- Moving link of a slide; it takes two forks along together over 1,200 mm. Datum: x forward from its rear stop face, y left from the robot's centre.
- Above: two rail carriages, M4 threads at x 14.5, 49.5, 103.5 and 138.5, y −66.5 and −21.5.
- Fork blocks on top: M8 at x 12, 53 and 94, y ±107.2; the forks' centre lines lie at y ±197.5, and the forks must be adjustable by a little.
- Chain driver's foot, welded on top: 44 × 16 at x 68, y 5. Peak pull: 2.2 kN.
- Below: an energy chain's end, two M4 screws from above at x 83 and 95, y 92. Its cables rise from x 107 on, and are tied down near x 149, y ±109 and y −5.
- Between the carriages and the passing energy chain there are 7.5 mm of height.
- At full stroke it meets a 20 mm buffer at y 70, and an 18 mm screw head at x 20, y 45 must pass.
- 1,000 a year.

With 7.5 mm of height and everything attached above or below, the yoke is one flat plate: 6 mm S355, cut by laser, 163 × 234 mm, zinc plated once the chain driver's foot is welded on. That leaves 1.5 mm over the energy chain.

- Eight countersunk holes from below hold the carriages, so no head hangs into the chain's way. The two for the chain's end are sunk from above.
- The M8 holes are 9 mm; their play lets each fork be set true.
- A notch, 28 wide and 42 deep, passes the screw head. Beside it the rear edge stays straight for the buffer.
- The front is cut back to x 107 on the left, where the cables rise. Ears run on to x 163, with holes for cable ties, and a small window holds the middle tie.

At the notch 65 mm of plate remain. One fork's 1.1 kN acts on the fork's centre line, 157.5 mm away, and bends it with 173 N m: 41 MPa in the plate's plane, where S355 yields at 355.

The model, in OpenSCAD:

```openscad
/*
Yoke.

The brief's rear stop face is at x = 575 here, and z counts from the floor: the plate lies between 52.5 and 58.5.
*/

$fn = 96;

SPINE_Z = 82;
RAIL_Y = -44;
RUNNER_X = [607, 696];
RUNNER_H = 16;
RAIL_BAR_T = 10;
RAIL_STOCK = 2.5;
RAIL_Z = SPINE_Z - RAIL_BAR_T + RAIL_STOCK;
YOKE_Z = [RAIL_Z - RUNNER_H - 6, RAIL_Z - RUNNER_H];
YOKE_T = YOKE_Z[1] - YOKE_Z[0];
YOKE_X = [575, 733];
CHAIN_Y = 45;
DRAG_R = 75;
DRAG_MOVING_X = 652;
EAR_AT = [724, 109];
YOKE_TIE_Y = -5;
LINK_Y = [97.2, 117.2];
LINK_SCREW_X = [587, 628, 669];
CLEAR = [[3, 3.4], [4, 4.5], [5, 5.8], [6, 6.6], [8, 9], [10, 10.5]];
SINK = 2.24;  // ISO 10642 head over thread diameter
SIDES = [1, -1];
eps = 0.01;

function about(middle, size) = [middle - size / 2, middle + size / 2];

function unit(v) = v / norm(v);

// The arc that rounds corner p between its neighbours a and b.
function rounded(a, p, b, radius) =
    let (
        u = unit(a - p),
        v = unit(b - p),
        half = acos(u * v) / 2,
        centre = p + unit(u + v) * radius / sin(half),
        from = p + u * radius / tan(half) - centre,
        start = atan2(from[1], from[0]),
        turn = sign(u[1] * v[0] - u[0] * v[1]) * (180 - 2 * half),
        steps = ceil($fn * abs(turn) / 360)
    )
    [for (i = [0:steps]) centre + radius * [cos(start + turn * i / steps), sin(start + turn * i / steps)]];

function xy(c) = [c[0], c[1]];

// A polygon; the third number at a corner is its radius.
module outline(corners) {
    n = len(corners);
    polygon([
        for (i = [0:n - 1])
            let (c = corners[i])
            each c[2] > 0
                ? rounded(xy(corners[(i + n - 1) % n]), xy(c), xy(corners[(i + 1) % n]), c[2])
                : [xy(c)]
    ]);
}

module window(size, radius = 2) {
    translate([0, 0, -eps])
        linear_extrude(YOKE_T + 2 * eps)
            offset(r = radius)
                square(size - 2 * radius, center = true);
}

module hole(d, depth) {
    translate([0, 0, -eps])
        cylinder(d = d, h = depth + 2 * eps);
}

module countersunk(m, depth) {
    hole(lookup(m, CLEAR), depth);
    translate([0, 0, -eps])
        cylinder(r1 = SINK * m / 2 + eps, r2 = m / 2, h = (SINK - 1) * m / 2 + eps);
}

ear = [
    [YOKE_X[0], LINK_Y[1], 4],
    [EAR_AT[0] + 14, LINK_Y[1], 4],
    [EAR_AT[0] + 14, LINK_Y[0], 4]
];
bay = DRAG_MOVING_X + 30;  // the cables leave the energy chain here
front = [
    [bay, LINK_Y[0], 4],
    [bay, 40, 4],
    [YOKE_X[1], 8, 4],
    [YOKE_X[1], RAIL_Y + 14, 4],
    [YOKE_X[1] - 12, RAIL_Y - 32, 4],
    [RUNNER_X[1], -LINK_Y[0], 3]
];
notch = [
    [YOKE_X[0], CHAIN_Y - 14, 0],
    [YOKE_X[0] + 42, CHAIN_Y - 14, 8],
    [YOKE_X[0] + 42, CHAIN_Y + 14, 8],
    [YOKE_X[0], CHAIN_Y + 14, 0]
];

difference() {
    translate([0, 0, YOKE_Z[0]])
        linear_extrude(YOKE_T)
            outline(concat(notch, ear, front, [for (i = [2:-1:0]) [ear[i][0], -ear[i][1], ear[i][2]]]));

    // cable ties
    for (x = about(EAR_AT[0], 12), s = SIDES)
        translate([x, s * EAR_AT[1], YOKE_Z[0]])
            hole(6, YOKE_T);
    translate([YOKE_X[1] - 9, YOKE_TIE_Y, YOKE_Z[0]])
        window(10);

    // their play lets each fork be set true in its slot
    for (x = LINK_SCREW_X, s = SIDES)
        translate([x, s * (LINK_Y[0] + LINK_Y[1]) / 2, YOKE_Z[0]])
            hole(lookup(8, CLEAR), YOKE_T);

    // runner screws, sunk from below
    for (runner = RUNNER_X, x = about(runner, 35), y = about(RAIL_Y, 45))
        translate([x, y, YOKE_Z[0]])
            countersunk(4, YOKE_T);

    // energy chain screws, sunk from above
    for (x = about(DRAG_MOVING_X + 12, 12))
        translate([x, DRAG_R + 17, YOKE_Z[1]])
            mirror([0, 0, 1])
                countersunk(4, YOKE_T);
}
```
